Design the cooling fan for the left end of a dry piston vacuum pump. It draws room air in through the end guard and pushes it inward over the crank and motor. Seen from outside, facing that end, the shaft turns clockwise at 1,400 rpm, continuously.

Take the shaft's last shoulder as zero, outward positive. Beyond it the shaft is 9.98 mm in diameter, with a flat 4 mm from the axis along its whole length. The shoulder is 11.98 mm wide. A circlip sits with its inner side at 15.15 mm.

Around the fan the housing is 129 mm in bore. A counterweight turns 5 mm behind the shoulder. The guard's screw lugs start at 19.5 mm, outside a radius of 58 mm.

The room air is at -5 to 40 °C. We make 10,000 pumps a year, and the fan is fitted by hand.

Clockwise rotation and inward flow fix the hand of the blades: the edge nearest the guard leads. The fan is moulded in PA6-GF30.

Seven blades each span 40° of their 51.4° pitch. As they do not overlap, the mould opens straight along the axis, without slides. The blades are set at about 40° at the hub and flatten to 17° at the tip, because the inner part moves more slowly and needs a steeper angle to move air at the same rate.

The wheel is 116 mm across, which leaves 6.5 mm to the housing. Its tips run at 8.5 m/s.

The D-shaped bore is tightest at mid-length, 9.88 mm, and opens to about 10.02 mm at both ends. It starts easily on the shaft, then grips with 0.1 mm of interference, and the flat carries the torque. The hub is 15 mm long, so it fits between shoulder and circlip with 0.15 mm to spare. It is hollow from the motor side, with walls of 2 to 4 mm, to avoid a thick section that would sink.

The part in CadQuery (millimetres):

```python
"""Left fan."""

from math import radians, sqrt, tan
import cadquery as cq

DRAFT = 1
FAN_SEAT = 10
FAN_FLAT = 4
SLIP = 0.02
FAN_H = 15
FAN_D = 116
FAN_HUB = 42
FAN_WALL = 2
BLADES = 7
BLADE_SWEEP, BLADE_T, FAN_FIT = 20, 2.2, 0.1


def lean(length, angle=DRAFT):
    return length * tan(radians(angle))


def turned(*outline):
    """A solid of revolution about z from (radius, z) corners."""
    return cq.Workplane("XZ").polyline(outline).close().revolve(360, (0, 0), (0, 1))


def blade_loft(hand, corners):
    """A twisted body from hub to tip through (share of the blade's half width, z) corners."""
    body = cq.Workplane("YZ")
    for r in (FAN_HUB / 2 - 3, FAN_D / 2 + 2):
        section = [(hand * share * lean(r, BLADE_SWEEP), z) for share, z in corners][::hand]
        body = body.copyWorkplane(cq.Workplane("YZ", origin=(r, 0, 0))).polyline(section).close()
    return body.loft(ruled=True)


def under_blade(hand):
    return blade_loft(hand, [(-1, -1), (1, -1), (1, FAN_H - BLADE_T / 2), (-1, BLADE_T / 2)])


def around(body):
    """One copy of the body for each blade, spaced evenly about z."""
    ring = cq.Workplane("XY")
    for i in range(BLADES):
        ring = ring.union(body.rotate((0, 0, 0), (0, 0, 1), i * 360 / BLADES))
    return ring


hand = -1

blade = blade_loft(hand, [(-1, 0), (1, FAN_H - BLADE_T), (1, FAN_H), (-1, BLADE_T)])
below = under_blade(hand)
hub, boss, slope = FAN_HUB / 2, FAN_SEAT / 2 + 2.5, lean(FAN_H)

wheel = around(blade).intersect(cq.Workplane("XY").circle(FAN_D / 2).extrude(1.5 * FAN_H, both=True))
wheel = wheel.union(turned((0, 0), (hub, 0), (hub - slope, FAN_H), (0, FAN_H)))

# under the blades the hub is drafted the other way
wheel = wheel.union(
    around(below).intersect(turned((0, 0), (hub + 0.1, 0), (hub + 0.1 + slope, FAN_H), (0, FAN_H)))
)
wheel = wheel.cut(
    turned(
        (boss, 0),
        (hub - FAN_WALL, 0),
        (hub - FAN_WALL - slope, FAN_H - FAN_WALL),
        (boss + slope, FAN_H - FAN_WALL),
    )
)

# a press fit, drafted both ways from its middle
seat = cq.Workplane("XY")
for z in (0, FAN_H / 2, FAN_H):
    grow = lean(abs(z - FAN_H / 2), 0.55)
    radius = (FAN_SEAT - SLIP - FAN_FIT) / 2 + grow
    flat = FAN_FLAT - FAN_FIT / 2 + grow
    half = sqrt(radius**2 - flat**2)
    seat = (
        seat.copyWorkplane(cq.Workplane("XY", origin=(0, 0, z)))
        .moveTo(-half, flat)
        .threePointArc((0, -radius), (half, flat))
        .close()
    )
wheel = wheel.cut(seat.loft(ruled=True))

result = wheel
```
